- Closes the window in the back of a hollow cast column inside a balancing machine. The column is open to the floor, so without a cover a hand or dust could come up through it to the belt drive.
- Datum: middle of the lower edge of the column's back, measured up along that flat, slightly sloping face.
- Window: a trapezium from 40 to 330 up, 300 wide below and 140 above, corners rounded to 30.
- Four M4 threads in the column: 120 to each side at 30 up, and 50 to each side at 340 up.
- No load besides vibration; it comes off only for service.
- Production: 60 a year, one in each machine.

Nothing presses on this cover, so a flat 1 mm sheet is enough. Laser cutting gives the odd outline without a tool, which suits 60 a year, and galvanised steel needs no paint inside the enclosure.

The outline follows the window with a lap of 20 all round, which makes it 330 high. A plain rectangle would also close the window, but would need more sheet for no use. The lap puts the four screws 10 outside the window's edge, in the middle of the strip that lies on iron.

The holes are 5.5 for M4 screws. That leaves 0.75 all round, so threads drilled in a sloping cast face need not be placed closely.

The model, in build123d:

```python
"""Upright cover."""

from build123d import *

CUT = Mode.SUBTRACT
BOTH = (-1, 1)
CLEAR = {3: 3.4, 4: 4.5, 5: 5.5, 6: 6.6, 8: 9, 10: 11, 12: 13.5}  # ISO 273 medium
GUARD_T = 1
CORE_WINDOW, CORE_WINDOW_R, CORE_LAP = [(150, 40), (70, 330)], 30, 20  # right-hand corners of the column's window (across, up), their radius, and the cover's lap
CORE_SCREWS = [(s * u, v) for u, v in ((120, 30), (50, 340)) for s in BOTH]


def pierce(points, d):
    """Round holes in a sketch."""
    with Locations(*points):
        Circle(d / 2, mode=CUT)


def symmetric(half):
    """An outline from its right half."""
    return [*half, *[(-u, v) for u, v in reversed(half)]]


with BuildPart() as cover:
    with BuildSketch() as outline:
        Polygon(*symmetric(CORE_WINDOW), align=None)
        fillet(outline.vertices(), CORE_WINDOW_R)
        offset(amount=CORE_LAP)
        pierce(CORE_SCREWS, CLEAR[5])
    extrude(amount=GUARD_T)

result = cover.part
```
